The hand control of a packaging machine has several metres of spare cable. It hangs in a coil behind the control's holder.

- The holder is 4.76 mm stainless plate; its back is the datum, and the part is fixed there for good.
- Coil: twelve turns of 6 mm cable, 6.5 mm apart, each loop 124 mm across.
- A post, 50.8 mm deep, stands against the same back, so close beside the part that the loops can only hang behind it, 10 mm clear.
- The coil must not slip off, but must come off by hand for service. An M6 x 12 button screw and an 18 mm washer are to hand.
- Someone may hang on it with 100 N.
- Wiped wet. 120 a year.

The length follows from the coil. Past the post and its clearance are 61 mm, then twelve turns take 78 mm, which makes 139 mm. I saw the bar to 150 mm, so the last turn doesn't press on the washer.

The bar is 12.7 mm round in 304, welded square to the holder. A 100 N pull at its tip gives 15 N m; over a section modulus of 201 mm³ that is 75 N/mm², well under the 205 or so at which 304 yields.

A bent hook would need forming and would still let turns jump off. A straight bar with its free end tapped M6, 13 mm deep, takes the screw and washer instead. The washer stands 2.6 mm proud all round and keeps the cable on; one screw frees the whole coil.

The part in CadQuery (millimetres):

```python
"""Cable hook. Z = 0 is its free, tapped end; the end at Z = 150 is welded to the holder's back"""

import cadquery as cq

PITCH = {6: 1}
ROD_D = 12.7
HOOK_L = 150


def tap_blind(body, face, m, depth):
    """Blind threads, with the core hole that runs on under them."""
    body = body.faces(face).workplane(origin=(0, 0, 0)).hole(m, depth)
    return body.faces(face).workplane(origin=(0, 0, 0)).hole(round(m - PITCH[m], 1), depth + 3 * PITCH[m])


d = ROD_D
length = HOOK_L
m = 6
depth = 13

bar = cq.Workplane("XY").circle(d / 2).extrude(length)
result = tap_blind(bar, "<Z", m, depth)
```
